Hood over a small gear on the back of a welding chuck. It keeps grease in and spatter out and carries no working load. Heights are from the flat steel ring it sits on, and radii from the chuck's axis.

- Ring: M8 threads, 9.6 mm deep, 404 mm out along the gear's centreline and 47.5 mm to either side of it. The gear dips through a window in the ring, 74 mm wide and open outward from 384 mm radius.
- Gear: lies radially, axis at 11.4 mm height. Its teeth are 66.4 mm across, from 390 to 420 mm radius. Its shaft is 22 mm thick, from 345 to 387 mm.
- Inside neighbour: a round hub of 345 mm radius.
- Outside neighbour: a boss 116 mm wide, with a concave face at 426 mm radius that closes that side.
- A flat plate passes behind everything at 53.4 mm height.
- Must come off with hand tools once the chuck is down.
- 60 a year.

The space is almost closed: 345 to 426 mm in radius and 53.4 mm high. The gear reaches 11.4 + 33.2 = 44.6 mm. I make the hood 51.4 mm high, which clears the plate by 2 mm, and hollow it to 45.9 mm, so the teeth have 1.3 mm and the roof is 5.5 mm thick.

With 60 a year and no load, milling S355 from a block on both sides needs no tooling. Blackening protects it.

The gear room is 74 mm wide and open toward the boss, which closes it. A narrower channel, 26 mm wide, lets the shaft through with 2 mm around it. That leaves solid cheeks of 21 mm on both sides, and the two M8 cap screws go down through these, with heads sunk 15 mm. The outline stays 0.5 mm off the boss and follows its curve.

CAD program (CadQuery, mm):

```python
"""Pinion cap. A hood on the rear ring, between hub and boss, that keeps grease in and spatter out.

z runs along the chuck's bore axis, 0 at the chuck's front face and positive to the front; x runs out along the gear's centreline.
The ring's face, from which the brief counts heights, lies at z = -58.6, and the hood rises from it toward -z.
"""

import math

import cadquery as cq

EDGE = 1  # chamfer round the roof; the shaft's channel is also cut this far past the hood's end
FACE_R = 450
RIM_Z = -49
CAVITY_R = 426
BOSS_W, BOSS_Z = 116, -110
SCREWS = {6: (1, 6.6, 11, 10, 5), 8: (1.25, 9, 14, 13, 6), 12: (1.75, 13.5, 20, 18, 10), 16: (2, 17.5, 26, 24, 14)}
CAP_FROM, CAP_CORNER = 347, 10
GEAR_ROOM_W, GEAR_ROOM_FROM, GEAR_ROOM_Z, GEAR_ROOM_CORNER = 74, 384, -104.5, 8
SHANK_ROOM_W, SHANK_ROOM_Z = 26, -83
CAP_SCREWS, CAP_SINK = [(404, 47.5), (404, -47.5)], 15
RING_T = 9.6
RING_GAP = 0.5

cap_r = CAVITY_R - RING_GAP
cap_side = math.sqrt(cap_r**2 - (BOSS_W / 2) ** 2)  # x where the hood's sides meet its round end

cap = (
    cq.Workplane("XY", origin=(0, 0, BOSS_Z))
    .moveTo(CAP_FROM, -BOSS_W / 2)
    .lineTo(cap_side, -BOSS_W / 2)
    .threePointArc((cap_r, 0), (cap_side, BOSS_W / 2))
    .lineTo(CAP_FROM, BOSS_W / 2)
    .close()
    .extrude(RIM_Z - RING_T - BOSS_Z)
    .edges("|Z and <X")
    .fillet(CAP_CORNER)
    .faces("<Z")
    .edges()
    .chamfer(EDGE)
)

gear_room = (
    cq.Workplane("XY", origin=(GEAR_ROOM_FROM, 0, GEAR_ROOM_Z))
    .box(FACE_R - GEAR_ROOM_FROM, GEAR_ROOM_W, -GEAR_ROOM_Z, centered=(False, True, False))
    .edges("|Z")
    .fillet(GEAR_ROOM_CORNER)
)
shank_room = cq.Workplane("XY", origin=(GEAR_ROOM_FROM, 0, SHANK_ROOM_Z)).box(
    2 * (GEAR_ROOM_FROM - CAP_FROM + EDGE), SHANK_ROOM_W, -SHANK_ROOM_Z, centered=(True, True, False)
)
cap = cap.cut(gear_room).cut(shank_room)

roof = cq.Plane(origin=(0, 0, BOSS_Z), xDir=(1, 0, 0), normal=(0, 0, -1))
result = (
    cap.copyWorkplane(cq.Workplane(roof))
    .pushPoints(CAP_SCREWS)
    .cboreHole(SCREWS[8][1], SCREWS[8][2], CAP_SINK)
)
```
